The output bearing of a small geared drive drops into its housing from the open side, and something has to keep it there.

Datum: the housing's face, flush with the bearing; the drive's axis is the centre.

- Bearing: outer ring 50 mm outside and 47.3 mm inside at its lip. Inner ring and seal must stay free.
- Housing: three M2.5 threads on a radius of 28.5 mm, 120 degrees apart.
- A turning cover has its floor 2.8 mm in front of the face, and a solid root at a radius of 33 mm. Button heads of the screws are 1.4 mm high.
- Also turning: a hub of 21.6 mm radius that passes through the middle.
- Axial load on the outer ring: at most 95 N.
- The place is splashed now and then.
- Yearly need: 6,000.

Height decides this part. Of the 2.8 mm in front of the bearing the screw heads take 1.4, so a plate of 1 mm leaves 0.4 mm to the turning cover.

A flat ring with three holes is one stroke of a compound die, which also keeps holes and bore true to each other. I use 5052-H32 sheet, which stands splashes without a coating.

The bore is 47.6 mm: just larger than the ring's lip, so the plate covers 1.2 mm of the outer ring all round and touches neither seal nor hub. The outside is 63 mm, which clears the root by 1.5 mm and leaves 1.65 mm of metal outside the 2.7 mm holes.

Each screw holds 32 N, about 4 mm from where the ring pushes. If only 10 mm of plate beside it bends, the stress is 32 × 4.1 × 6/(10 × 1²) = 79 MPa, well inside what the sheet bears.

The part in CadQuery (millimetres):

```python
"""Bearing retainer."""

import cadquery as cq

M25_CLEAR = 2.7
RETAINER_D, RETAINER_BORE, RETAINER_CIRCLE, RETAINER_ANGLES, RETAINER_THICK = 63, 47.6, 28.5, range(90, 360, 120), 1

result = (
    cq.Workplane("XY")
    .circle(RETAINER_D / 2)
    .circle(RETAINER_BORE / 2)
    .extrude(RETAINER_THICK)
    .cut(
        cq.Workplane("XY")
        .polarArray(RETAINER_CIRCLE, RETAINER_ANGLES.start, 360, len(RETAINER_ANGLES))
        .circle(M25_CLEAR / 2)
        .extrude(RETAINER_THICK)
    )
)
```
